Design the ring that sets where the measured stroke of a hand pipette ends. Heights are from its underside at mid trim.

- A sprung sleeve, 10.9 mm across with an 8 mm hole, pushes up on that underside with 8.2 N.
- The frame round it has an M12 x 0.75 thread from 1 mm below to 5.5 mm above, then a bore of 12.2 mm.
- The piston's 9 mm flange drops through the ring onto the sleeve and may wander 0.2 mm sideways.
- A pinion with 8 teeth of module 0.55 and a tip circle of 5.39 mm lies radially, its axis 10.5 mm up. Its teeth span radii of 5.05 to 6.3 mm. An O-ring squeezed round its neck gives it friction.

The pinion turns the ring to shift delivery by at least 1.5 µL either way, and must then meet a stop. The piston's area is 6.70 mm². The setting has to hold by itself. The pipette is steamed at 121 °C. Quantity: 50,000 a year.

A trim of 1.5 µL moves the stop by 1.5 / 6.70 = 0.224 mm, which is 107 degrees on a 0.75 mm thread. The upper end therefore carries crown teeth 18 degrees apart, with seven gaps on each side of the middle one: 126 degrees. Six would give 108, with nothing left for play. The rest of the rim is solid and stops the pinion.

The ring rises and falls as it turns, so the gaps are 1.2 mm deep. The teeth still overlap by about 0.5 mm at the low end and keep 0.2 mm clear of the gap floors at the high end.

The thread climbs 0.75 mm in 36 mm, or 1.2 degrees, too little for 8.2 N to turn it back. At each blow-out the piston pushes the sleeve 4 mm off the ring and that load is gone; the O-ring on the pinion then holds the setting through the teeth. The bore is 9.4 mm at its narrowest, 0.2 mm clear round the flange. Its mouth flares to 10.1 mm to catch a flange that has wandered.

It is injection moulded in PEEK, which stays stiff at 121 °C.

CAD program (CadQuery, mm):

```python
"""Calibration ring."""

import math
import cadquery as cq

DRAFT = 0.6
LEAN = math.tan(math.radians(DRAFT))
BLOW_OUT = 4
SECOND_STOP = 2.5
STOP_L = 2
FIRST_STOP = SECOND_STOP + BLOW_OUT + STOP_L
SEAT_THREAD, SEAT_BORE, SEAT_L = 12, 9.4, 6  # M12 x 0.75
SEAT_LEAD_IN = (0.35, 0.7)  # for the piston's flange
CROWN_MODULE = 0.55
CROWN_TEETH = 20
CROWN_GAPS = 15
KEY_TEETH = 8
KEY_Z = 19

line = KEY_Z - CROWN_MODULE * KEY_TEETH / 2 - 0.25 - FIRST_STOP
top, root, rim, (flare, deep) = line + 0.5, line - 0.7, SEAT_THREAD / 2, SEAT_LEAD_IN
half = lambda z: math.pi * CROWN_MODULE / 4 + 0.12 + (z - line) * math.tan(math.radians(20))

gap = (
    cq.Workplane("YZ")
    .workplane(offset=rim)
    .polyline([(-half(root), root), (half(root), root), (half(top), top), (-half(top), top)])
    .close()
    .extrude(2, both=True)
)
ring = (
    cq.Workplane("XZ")
    .polyline([
        (SEAT_BORE / 2 + LEAN * top, 0),
        (rim, 0),
        (rim, SEAT_L),
        (rim - 0.05, top),
        (SEAT_BORE / 2 + flare, top),
        (SEAT_BORE / 2, top - deep),
    ])
    .close()
    .revolve(360, (0, 0, 0), (0, 1, 0))
)
for k in range(CROWN_GAPS):
    angle = 90 + 360 / CROWN_TEETH * (k - CROWN_GAPS // 2)
    ring = ring.cut(gap.rotate((0, 0, 0), (0, 0, 1), angle))

result = ring
```
